The high-voltage winding of a plasma generator's transformer needs a former, 400 a year. The winding has 480 turns of 0.45 mm enamelled wire and reaches peaks of 10 kV at 25 kHz. Its live end is at the bottom, its top end is earthed. Two turns of 0.8 mm sense wire go above the earthed end.

Heights count from the lower yoke of the earthed ferrite core.

- Core leg: 28 mm across, 76 mm from yoke to yoke, both within 2%. The yokes must not bear on the former.
- Potting cup: closes the bottom with a floor 2 mm thick that has a 33 mm hole. The joint must hold liquid resin.
- Epoxy: poured under vacuum up to 69 mm; it must cover all the wire.
- Live lead: 6 mm thick, rises through the resin with its axis 27.5 mm from the leg's.

There must be no discharge in the air round the leg. Cabinet air reaches about 61 °C.

Ten kilovolts in one coil would put far-apart turns side by side. Seven ribs therefore divide the winding into six sections of 80 turns, with 10 / 6 = 1.7 kV each. A section is 6.5 mm long, and 4 mm of build gives 26 mm² for 80 x 0.45² = 16 mm² of wire. The ribs are 48 mm across, which clears the live lead by 0.5 mm. A 3 mm slot through them lets the wire cross.

The former is turned from G10 tube, which insulates and bonds to the epoxy. Its bore of 29.5 mm and length of 74 mm suit a core that is 2% off. The first rib starts 10 mm above the yoke, to keep the live end away from it.

The wall is 3.25 mm thick. With bare G10, the 0.75 mm of air round the leg would take about half the voltage, 5 kV, and break down. Semiconducting paint in the bore removes that field, but only if it touches the earthed core, and nothing presses the loose bore on the leg. The paint must therefore run on over the former's lower end, and conductive glue must bond it there to the yoke. Standing on the yoke is not enough: the spigot ends flush with the cup's floor, and a floor that sits 0.1 mm low would hold the paint off the core. An ohmmeter between bore and core has to show the contact before the core is closed.

A 32.9 mm spigot enters the cup's floor, and the shoulder above it seats the joint. Epoxy paste seals the 0.05 mm gap round the spigot before the resin is poured.

The part in build123d (millimetres):

```python
"""Secondary bobbin."""

from build123d import *

BOBBIN_BORE = 29.5
BOBBIN_L = 74
SECTIONS = 6
SECTION_L = 6.5
SECTION_IN = 36
RIB_D = 48
RIB_T = 2
FIRST_RIB = 10
RIB_ZS = [FIRST_RIB + k * (SECTION_L + RIB_T) for k in range(SECTIONS + 1)]
RIB_SLOT = 3  # the wire crosses from section to section
CUP_WALL = 2
CUP_SPIGOT = 33


def turned(*outline):
    """The half section of a turned piece, from (diameter, z) corners."""
    with BuildSketch(Plane.XZ) as half:
        Polygon(*[(d / 2, z) for d, z in outline], align=None)
    return half.sketch


def ring(outside, bore, start, end):
    return turned((bore, start), (outside, start), (outside, end), (bore, end))


with BuildPart() as bobbin:
    revolve(ring(CUP_SPIGOT - 0.1, BOBBIN_BORE, 0, CUP_WALL))
    revolve(ring(SECTION_IN, BOBBIN_BORE, CUP_WALL, BOBBIN_L))
    for rib in RIB_ZS:
        revolve(ring(RIB_D, SECTION_IN, rib, rib + RIB_T))
    with Locations((0, SECTION_IN / 2)):
        Box(RIB_SLOT, RIB_D, BOBBIN_L, align=(Align.CENTER, Align.MIN, Align.MIN), mode=Mode.SUBTRACT)

result = bobbin.part
```
